In a pipetting head, 96 pistons hang by their heads in a plate and must have no end play. We want something between their heads and the plate above that presses every one down, yet lets it shift sideways.

The space is a recess 70 x 106 with corners of 2.2, 1 mm deep, closed by a flat plate. The heads are 4 across, stand 0.3 mm above the recess floor, and lie 8 x 12 at 9 mm pitch about its middle. Eight bosses 6 across fill the full depth at (±27, 0), (0, ±27) and (±18, ±45), with x along the 70. A 7 mm tube passes through the middle.

Each piston's seal drags with up to 1.6 N both ways; hold the heads with about four times that. The screws that close the plate can bear 800 N in all. Dry, indoors, 300 a year.

Ninety-six small springs would each need a seat and a hand to place them. One sheet over all the heads does the same work and evens out small differences in head height.

Firm microcellular polyurethane foam, 1 mm thick, fills the recess. Over a head it is squeezed by 0.3, or 30%, where it gives 0.5 MPa. On 12.6 mm² that is 6.3 N, four times the drag. All heads together push with 600 N, inside what the screws can bear. The foam shears easily, so a piston can still find its own centre.

The outline is 69.4 x 105.4 and the boss holes are 6.6, which leaves 0.3 mm all round so no edge gets trapped under the closing plate. The tube's hole is 7.3. The shape is flat, so it is laser-cut from sheet with no tool.

CAD program (build123d, mm):

```python
"""Piston pad."""

from build123d import *

def pair(x, y):
    """A place and its mirror image across the head's middle."""
    return [(x, y), (-x, y)]


def four(x, y):
    return pair(x, y) + pair(x, -y)


SEAM = 0.3
PITCH = 9
PAD_W = 70
PAD_L = 106
PAD_T = 1
PAD_R = 2.2
PAD_BOSS_D = 6
KEEPER_RIB_SCREWS = pair(3 * PITCH, 0) + [(0, 3 * PITCH), (0, -3 * PITCH)]
KEEPER_FLOOR_SCREWS = four(2 * PITCH, 5 * PITCH)
KEEPER_SCREWS = KEEPER_RIB_SCREWS + KEEPER_FLOOR_SCREWS
SHEATH_WAY = 7.3

with BuildPart() as pad:
    with BuildSketch():
        RectangleRounded(PAD_W - 2 * SEAM, PAD_L - 2 * SEAM, PAD_R)
        Circle(SHEATH_WAY / 2, mode=Mode.SUBTRACT)
        with Locations(KEEPER_SCREWS):
            Circle(PAD_BOSS_D / 2 + SEAM, mode=Mode.SUBTRACT)
    extrude(amount=PAD_T)

result = pad.part
```
